The stern propeller of a diving model turns on a short shaft behind a universal joint. Distances are in mm aft of the joint's centre.

- Joint: 4 mm bore, aft face at 18, M3 set screw at 13. It works at up to 35°, and its cross needs the space forward of 8.
- Bearings: two water-lubricated bushes of 6.05 mm bore, with outer faces at 19.8 and 47.8. A 1.6 mm thrust washer runs outside each.
- Drive collar: 4.03 mm bore, from 49.6 to 59.6, M3 set screw at 52.6.
- Propeller: 4.2 mm bore, from 55.6 to 80.6, with a hexagon socket 4 mm deep that fits over the collar's aft end, then a 0.8 mm washer and an M4 locknut 5 mm high.
- Peak torque 0.7 N·m, thrust about 10 N either way, 700 rpm.
- End float 0.3 to 0.5 mm, and tightening the nut must not pinch the bushes.
- Pool water, always wet. 12 shafts a year.

Tightening the nut must not touch the end float, so the shaft needs shoulders of its own. I make the middle a 6 mm journal from 18 to 49.6 mm. The joint stops on one end, and the collar, pushed by propeller and nut, on the other. The journal is 31.6 mm long; the bushes take 28 and the washers 3.2, which leaves 0.4 mm of float.

Both ends are 4 mm. The shaft starts at 8.5 mm, clear of the joint's cross, and is 79 mm long, with 9 mm of M4 thread that takes the whole nut.

Each set screw bears on a flat 5 mm long and 0.4 mm deep, so it cannot slip or raise a burr that jams the bore. The joint at 35° raises 0.7 N·m to 0.85, or 93 MPa in shear on the 3.6 mm circle left there, and adds up to 0.7 × sin 35° = 0.40 N·m of bending, 64 MPa at the journal's shoulder. Both stay below the yield of stainless 316. It is turned from bar, the flats are milled, and journal and seats are ground in line.

The model, in FreeCAD:

```python
"""Propeller shaft. z runs aft from its fore end, which lies 8.5 mm aft of the joint's centre."""

import FreeCAD as App
import Part
from FreeCAD import Vector

SHAFT_END = 0.5
SHAFT_D, FLAT, FLAT_L = 4, 0.4, 5  # the set screws of the joint and the collar bear on flats
HUB_FROM = 55.6
JOINT_L = 18
JOINT_SCREW = 13
JOINT_SHAFT = 8.5
JOURNAL_D = 6
JOURNAL_EDGE = 0.2
COLLAR_OUT = 6
PROPELLER_SHAFT_L = 79


def block(x0, x1, y0, y1, z0, z1):
    corner = Vector(min(x0, x1), min(y0, y1), min(z0, z1))
    return Part.makeBox(abs(x1 - x0), abs(y1 - y0), abs(z1 - z0), corner)


def rod(d, length, edge):
    piece = Part.makeCylinder(d / 2, length)
    return piece.makeChamfer(edge, [e for e in piece.Edges if isinstance(e.Curve, Part.Circle)])


PROPELLER_FLATS = [(JOINT_SCREW - JOINT_SHAFT, 1), (HUB_FROM - COLLAR_OUT / 2 - JOINT_SHAFT, 1)]  # along the shaft, and the side
JOURNAL = (JOINT_L - JOINT_SHAFT, HUB_FROM - COLLAR_OUT - JOINT_SHAFT)


def flats(places):
    return [
        block(side * (SHAFT_D / 2 - FLAT), side * SHAFT_D, -SHAFT_D, SHAFT_D, z - FLAT_L / 2, z + FLAT_L / 2)
        for z, side in places
    ]


shaft = rod(SHAFT_D, PROPELLER_SHAFT_L, SHAFT_END)
journal = rod(JOURNAL_D, JOURNAL[1] - JOURNAL[0], JOURNAL_EDGE)
shaft = shaft.fuse(journal.translated(Vector(0, 0, JOURNAL[0]))).removeSplitter()
for flat in flats(PROPELLER_FLATS):
    shaft = shaft.cut(flat)

result = shaft
Part.show(result)
```
